In a robot's wrist a short shaft takes the last axis's drive from a mitre gear to a reducer. The cartridge holds that shaft's two bearings and forms the seat between wrist body and reducer. Distances are from the wrist's centre, forward.

The wrist body ends at 52 mm, with a 34 mm bore and six M4 threads on a 71 mm circle. The back of the mitre gear is at 27 mm, and the first bearing must touch it there. The second covers 47 to 53 mm. Both are 10 × 22 × 6 mm. The reducer, 79 mm across, seats at 58 mm. Its pilot is 48 mm across and 2.5 mm long, and its screws run on into the wrist body. Its rotating input starts at 55 mm and is 16 mm across there. Round the mouth of the wrist body's bore, a recess 38.2 mm across and 1.15 mm deep holds an O-ring of 1.5 mm cord. The reducer has an O-ring of its own in its seat, within 60 mm across.

For an emergency stop, allow 120 N m of tilt at the joint. Grease fills the gear space. 150 a year.

A sleeve with a flange does both jobs. The sleeve, 33.96 mm across, slides into the wrist body and reaches back to 27 mm, so the first bearing supports the shaft right behind the gear. The bearings' middles are then 20 mm apart.

Both sit in 22.02 mm bores and slide in by hand, since their inner rings are the ones that turn. Between them the bore narrows to 19 mm and gives the first a shoulder. The front bore runs on to 55 mm, clear of the reducer's input.

The flange is 79 mm across, like the reducer, and 6 mm thick to fill the gap from 52 to 58 mm. A 48 mm recess, 3 mm deep, centres the reducer and leaves 0.5 mm under its pilot. The flange's flat faces close on the two O-rings and keep the grease in.

The flange is clamped between two parts. At 120 N m the worst screw sees 4 × 120 / (6 × 0.071) = 1.1 kN. I turn it from C45. The front seat, the recess and the flange's rim are cut in one clamping. The rear seat opens the other way, so the part is then turned round and held by that rim in soft jaws bored in place, which keeps seats and recess on one axis.

CAD program (build123d, mm):

```python
"""J6 cartridge. Its z runs forward from the wrist's centre."""

import math
from collections import namedtuple
from build123d import *

CAST_BREAK = 1
PITCH = {3: 0.5, 4: 0.7, 5: 0.8, 6: 1, 8: 1.25, 10: 1.5, 16: 2, 40: 1.5}
CLEAR = {3: 3.4, 4: 4.5, 5: 5.5, 6: 6.6, 8: 9, 10: 11, 16: 18}
SLIDE = 0.02  # play of a bearing's outer ring, which is pushed in by hand
SLIP = 0.04  # comes off a pilot or hub that slides into an H7 bore, and half of it off a thin shaft
SNOUT_END = 52
J6_SEAT = 58
X = Vector(1, 0, 0)
Y = Vector(0, 1, 0)
CENTRE = [(0, 0)]
DOWN = (Align.CENTER, Align.CENTER, Align.MAX)
Facing = namedtuple("Facing", "face outline rise", defaults=[15])
Rim = namedtuple("Rim", "face d")  # the chamfer round the outside of a faced end
Bevel = namedtuple("Bevel", "face outline rise")  # the chamfer along the step that a facing leaves
Pocket = namedtuple("Pocket", "face outline depth")
Bore = namedtuple("Bore", "face d depth spots lead", defaults=[CENTRE, 0])
Holes = namedtuple("Holes", "face spots d depth counter sunk pointed", defaults=[0, 0, False])
Taps = namedtuple("Taps", "face spots d depth through pitch", defaults=[False, None])


def on(origin, way):
    return Plane(origin, x_dir=Y if abs(way.X) > 0.99 else X, z_dir=way)


def top(z):
    return Plane.XY.offset(z)


def polar(r, angle):
    return r * math.cos(math.radians(angle)), r * math.sin(math.radians(angle))


def ring(count, circle, start=0, at=(0, 0)):
    return [(at[0] + u, at[1] + v) for u, v in (polar(circle / 2, start + 360 * k / count) for k in range(count))]


def corners(outline):
    """An outline is a list of corners (u, v) or (u, v, radius). Gives where each rounding starts, passes and ends."""
    points = [Vector(*c[:2]) for c in outline]
    for before, here, after, corner in zip(points[-1:] + points, points, points[1:] + points[:1], outline):
        a, b, r = (before - here).normalized(), (after - here).normalized(), corner[2] if len(corner) > 2 else 0
        half = math.radians(a.get_angle(b)) / 2
        yield here + a * r / math.tan(half), here + (a + b).normalized() * (r / math.sin(half) - r), here + b * r / math.tan(half)


def profile(outline, plane=Plane.XY):
    clockwise = sum(a[0] * b[1] - a[1] * b[0] for a, b in zip(outline, outline[1:] + outline[:1])) < 0
    bends = list(corners(outline[::-1] if clockwise else outline))
    with BuildSketch(plane) as sketch:
        with BuildLine():
            for (start, middle, end), following in zip(bends, bends[1:] + bends[:1]):
                if (end - start).length > 1e-6:
                    ThreePointArc(start, middle, end)
                if (following[0] - end).length > 1e-6:
                    Line(end, following[0])
        make_face()
    return sketch.sketch


def turned(outline, plane=Plane.XY, mode=Mode.ADD):
    """Revolves an outline of (radius, height) about the plane's z."""
    revolve(profile(outline, Plane(plane.origin, x_dir=plane.x_dir, z_dir=-plane.y_dir)), Axis(plane.origin, plane.z_dir), mode=mode)


def cutter(feature):
    """The room that one feature takes, about its own origin."""
    f = feature
    with BuildPart() as tool:
        if isinstance(f, Facing):
            extrude(profile(f.outline), f.rise)
        elif isinstance(f, Rim):
            turned([(f.d / 2 - CAST_BREAK, 0), (f.d / 2 + 1, -CAST_BREAK - 1), (f.d / 2 + 1, 0)])
        elif isinstance(f, Bevel):
            extrude(profile(f.outline), f.rise, taper=-45)
        elif isinstance(f, Pocket):
            extrude(profile(f.outline), -f.depth)
        elif isinstance(f, Bore):
            mouth = [(f.d / 2, -f.lead), (f.d / 2 + f.lead, 0)] if f.lead else [(f.d / 2, 0)]
            turned([(0, -f.depth), (f.d / 2, -f.depth), *mouth, (0, 0)])
        else:
            Cylinder(f.d / 2, f.depth, align=DOWN)
            if isinstance(f, Holes) and f.counter:
                Cylinder(f.counter / 2, f.sunk, align=DOWN)
            if isinstance(f, Holes) and f.pointed:
                turned([(0, -f.depth), (f.d / 2, -f.depth), (0, -f.depth - 0.3 * f.d)])
            if isinstance(f, Taps) and not f.through:
                pitch = f.pitch or PITCH[f.d]
                Cylinder((f.d - pitch) / 2, f.depth + 3 * pitch, align=DOWN)
    return tool.part


def over(feature, height=0):
    """The places of a feature's spots, so high above its face."""
    return [feature.face.location * Pos(u, v, height) for u, v in getattr(feature, "spots", CENTRE)]


def machine(*features):
    for feature in features:
        tool = cutter(feature)
        with Locations(*over(feature)):
            add(tool, mode=Mode.SUBTRACT)


SNOUT_FACE = on((SNOUT_END, 0, 0), X)
J6_CASE_TAPS = Taps(SNOUT_FACE, ring(6, 71), 4, 12)


def steps(*rows):
    """One wall of a turned piece, from rows (diameter, from, to, chamfer at from, chamfer at to); a bore's chamfers are negative."""
    points = []
    for d, start, end, *edge in rows:
        a, b = (*edge, 0, 0)[:2]
        points += [(d / 2 - a, start)] * bool(a) + [(d / 2, start + abs(a)), (d / 2, end - abs(b))] + [(d / 2 - b, end)] * bool(b)
    return points


Turned = namedtuple("Turned", "outside inside", defaults=[None])


def lathe(piece):
    inside = piece.inside or [(0, piece.outside[0][1]), (0, piece.outside[-1][1])]
    turned(piece.outside + inside[::-1])


MITRE_BACK = 27
CARTRIDGE = Turned(steps((34 - SLIP, MITRE_BACK, SNOUT_END, 0.5), (79, SNOUT_END, J6_SEAT, 0.3, 0.3)),
                   steps((22 + SLIDE, MITRE_BACK, MITRE_BACK + 6, -0.3), (19, MITRE_BACK + 6, 47), (22 + SLIDE, 47, J6_SEAT - 3, 0, -0.3), (48, J6_SEAT - 3, J6_SEAT, 0, -0.5)))
CARTRIDGE_HOLES = Holes(top(J6_SEAT), J6_CASE_TAPS.spots, CLEAR[4], J6_SEAT - SNOUT_END)

with BuildPart() as cartridge:
    lathe(CARTRIDGE)
    machine(CARTRIDGE_HOLES)

result = cartridge.part
```
